The user fills a cleaning robot's water tank through a round neck, several times a week. This part shuts it.

Datum: top of the neck, on its axis, z up; mm.

- Neck: bore 16, narrowing to 15.9 at its lower end, z −4.7; outside diameter 19.6.
- Above, the plug stands in a 26 hole in the tank's cover. Nothing may rise over z 5.6, or it catches as the tank slides into the robot.
- It must hold when the tank is carried on its side, with up to 125 of water above it (1.2 kPa).
- Pulled out with two fingers, wet, without a tool.
- Tap water with a little cleaning agent.
- One per robot, 50,000 a year.

Water pushes with only 1.2 kPa × 201 mm² = 0.24 N, so the plug needs no thread or catch. A soft skirt that grips the neck is enough. Silicone keeps its spring after long squeezing and stands cleaning agents.

The skirt is 16.8 mm across and 2.2 mm thick. The neck presses it in by 0.4 mm all round. The plug is hollow inside the skirt, so it gives way as it goes in: the skirt shrinks by 0.8 mm across, or 5%, and its wall is hardly squeezed. A solid plug would be much harder to push. The lower edge is bevelled to find the bore.

A flange of 20 mm covers the neck's rim and stops the plug. On it stands a tab, 12 mm wide and 2 mm thick, for finger and thumb. It ends at z 5.4, just under the limit.

The mould parts at the shoulder under the flange, so no flash lies on the sealing face.

CAD program (build123d, mm):

```python
"""Filler plug. z = 0 is the top of the filler neck, which presses its skirt in by 0.4 all round."""

import math
from build123d import *

DRAFT = 0.6  # where no other is given; the tab has 2


def outline(points, r=0, corners=None):
    """A sketch through the points, with all corners or those numbered rounded to r."""
    anticlockwise = sum(a[0] * b[1] - a[1] * b[0] for a, b in zip(points, points[1:] + points[:1])) > 0
    sketch = Face(Wire.make_polygon(points if anticlockwise else points[::-1]))
    if r:
        chosen = points if corners is None else [points[k] for k in corners]
        sketch = sketch.fillet_2d(r, [v for v in sketch.vertices() if any(math.dist((v.X, v.Y), p) < 1e-6 for p in chosen)])
    return sketch


def rect(x0, x1, y0, y1, r=0, grow=0):
    (x0, x1), (y0, y1) = sorted((x0, x1)), sorted((y0, y1))
    return outline([(x0 - grow, y0 - grow), (x1 + grow, y0 - grow), (x1 + grow, y1 + grow), (x0 - grow, y1 + grow)], r)


def prism(sketch, z0, z1, draft=DRAFT):
    """The sketch extruded from z0 to z1, narrowing on its way."""
    way = Vector(0, 0, abs(z1 - z0))
    solid = Solid.extrude_taper(sketch, way, draft) if draft else Solid.extrude(sketch, way)
    return (solid if z1 > z0 else solid.mirror(Plane.XY)).moved(Pos(0, 0, z0))


def turned(profile, r=0, corners=None):
    """A profile in (radius, z) revolved about z."""
    return Solid.revolve(outline(profile, r, corners).moved(Plane.XZ.location), 360, Axis.Z)


def pad(sketch, z0, z1, draft=DRAFT):
    add(prism(sketch, z0, z1, draft))


with BuildPart() as part:
    add(turned([(0, 0), (6.2, 0), (6.3, -5), (7.7, -5), (8.4, -4), (8.4, 0), (10, 0), (10, 1.6), (0, 1.6)]))
    pad(rect(-6, 6, -1, 1, 0.5), 1.6, 5.4, 2)

result = part.part
```
